Inside a cabinet, heavy trays slide on rails. Four of these parts, two a side, carry the rails between them and the cabinet's posts. Heights are from the part's foot.

- Fills the 32 mm between a post's inner face and the back of the rails. Height available: 1,850 mm.
- Post screws M6 at 180, 980 and 1,780 mm, driven from outside.
- Rail bolts M6 at 313, 593, 873, 1,153, 1,433 and 1,713 mm, driven from inside.
- An earth bar bolts to the two front ones with M8 at 210 and 240 mm, and needs bare metal.
- All these screws lie in one vertical line. There is no access for loose nuts.
- Each of five trays weighs about 90 kg, two thirds of it on the rear pair. One may be drawn out, its weight then on the front pair.
- Later fittings should find holes at 25 mm pitch.
- 800 a year; one version for all four places is wanted.

Worst case is a rear upright with all trays in: a third of each, 5 × 30 = 150 kg, or 1.5 kN. A front one with a tray drawn gets 45 + 4 × 15 = 105 kg. A folded channel in 2.5 mm sheet keeps some 150 mm² of steel beside its holes, so it sees about 10 MPa in compression. Fixing decides the shape, not strength.

The channel is 32 mm wide to fill the gap, with flanges 30 mm deep, and 1,810 mm long. One flange lies on the post and the other on the rails. I punch and fold it from galvanised steel, which earths without masking.

Nobody can hold a nut in there, so the threads are in the sheet. Collars drawn inwards make the M6 threads 4.9 mm long and the M8 ones 5.3 mm, about twice the bare sheet.

Both flanges carry the full set of threads. That costs a few more punch strokes, but the same part serves left and right, front and rear. The web has 72 square holes of 7 mm at 25 mm pitch.

CAD program (build123d, mm):

```python
"""Upright."""

import math
from itertools import pairwise
from build123d import *

UP = (0, 0, 1)
BACK = (0, 1, 0)
RIGHT = (1, 0, 0)
CUT = Mode.SUBTRACT
SKIN = 1.5
FRAME = 2
RACK = 2.5
BEND_RADII = {SKIN: 2}
WIDTH = 800
HALF = WIDTH / 2
SILL_TOP, HEAD_UNDER = 150, 2050
MIDDLE = (SILL_TOP + HEAD_UNDER) / 2
FLOOR_UNDER = 100
FLOOR_RIM = 20
BAY, BAYS, FIRST_LEVEL = 280, 5, 400
LEVELS = [FIRST_LEVEL + BAY * k for k in range(BAYS + 1)]
RACK_X = 366
UPRIGHT_TOP = 1930
UPRIGHT_LIP, UPRIGHT_WEB, FRAME_HOLE, FRAME_HOLES, FRAME_PITCH = -12, 18, 7, 72, 25  # cabinet frame pitch
UPRIGHT_SCREW_ZS = (300, MIDDLE, 1900)
COLLARS = {FRAME: {4: 1.5, 5: 2, 6: 2.1, 8: 2.4}, RACK: {6: 2.4, 8: 2.8}}  # drawn for threads, by sheet and size
RAIL_BOLT_Z = 33
EARTH_Z = 345
EARTH_BOLT_PITCH = 30


def spread(count, pitch, middle=0):
    return [middle + pitch * (k - (count - 1) / 2) for k in range(count)]


def grid(us, vs):
    return [(u, v) for u in us for v in vs]


def along(axis, section, start, end, mode=Mode.ADD):
    """Extrudes a section drawn in (y, z), (x, z) or (x, y) along x, y or z."""
    plane, way = {"x": (Plane.YZ.offset(start), RIGHT), "y": (Plane.XZ.offset(-start), BACK), "z": (Plane.XY.offset(start), UP)}[axis]
    extrude(plane * section, amount=end - start, dir=way, mode=mode)


def collared(axis, d, points, face, back):
    """Tapped holes through sheet from its face to its back, each in a collar drawn out of the back."""
    rim = back + math.copysign(COLLARS[abs(back - face)][d], back - face)
    along(axis, circles(d + abs(back - face), points), *sorted((back, rim)))
    along(axis, circles(d, points), *sorted((face, rim)), CUT)


def circles(d, points=((0, 0),)):
    with BuildSketch() as sketch:
        with Locations(*points):
            Circle(d / 2)
    return sketch.sketch


def windows(wide, high, points=((0, 0),), radius=0):
    with BuildSketch() as sketch:
        with Locations(*points):
            if radius:
                RectangleRounded(wide, high, radius)
            else:
                Rectangle(wide, high)
    return sketch.sketch


def folded(t, *corners):
    """The section of sheet folded square at each corner; the metal lies to the left of the way."""
    face, radius = [Vector(*corner) for corner in corners], BEND_RADII.get(t, t)
    lefts = [Vector(UP).cross(b - a).normalized() * t for a, b in pairwise(face)]
    other = [face[0] + lefts[0], *[p + m + n for p, m, n in zip(face[1:], lefts, lefts[1:])], face[-1] + lefts[-1]]
    with BuildSketch() as sketch:
        Polygon(*face, *other[::-1], align=None)
        for p, q, m, n in zip(face[1:], other[1:], lefts, lefts[1:]):
            outer, inner = (p, q) if m.cross(n).Z > 0 else (q, p)
            fillet(sketch.vertices().sort_by_distance(outer)[0], radius + t)
            fillet(sketch.vertices().sort_by_distance(inner)[0], radius)
    return sketch.sketch


half, foot = (HALF - FRAME - RACK_X) / 2, FLOOR_UNDER + FLOOR_RIM
taps = [z - foot for z in (*UPRIGHT_SCREW_ZS, *[level + RAIL_BOLT_Z for level in LEVELS])]
with BuildPart() as part:
    along("z", folded(RACK, (half, UPRIGHT_LIP), (half, UPRIGHT_WEB), (-half, UPRIGHT_WEB), (-half, UPRIGHT_LIP)), 0, UPRIGHT_TOP - foot)
    for s in (-1, 1):
        collared("x", 6, grid([0], taps), s * half, s * (half - RACK))
        collared("x", 8, grid([0], spread(2, EARTH_BOLT_PITCH, EARTH_Z - foot)), s * half, s * (half - RACK))
    row = grid([0], spread(FRAME_HOLES, FRAME_PITCH, (UPRIGHT_TOP - foot) / 2))
    along("y", windows(FRAME_HOLE, FRAME_HOLE, row), UPRIGHT_WEB - RACK, UPRIGHT_WEB, CUT)

result = part.part
```
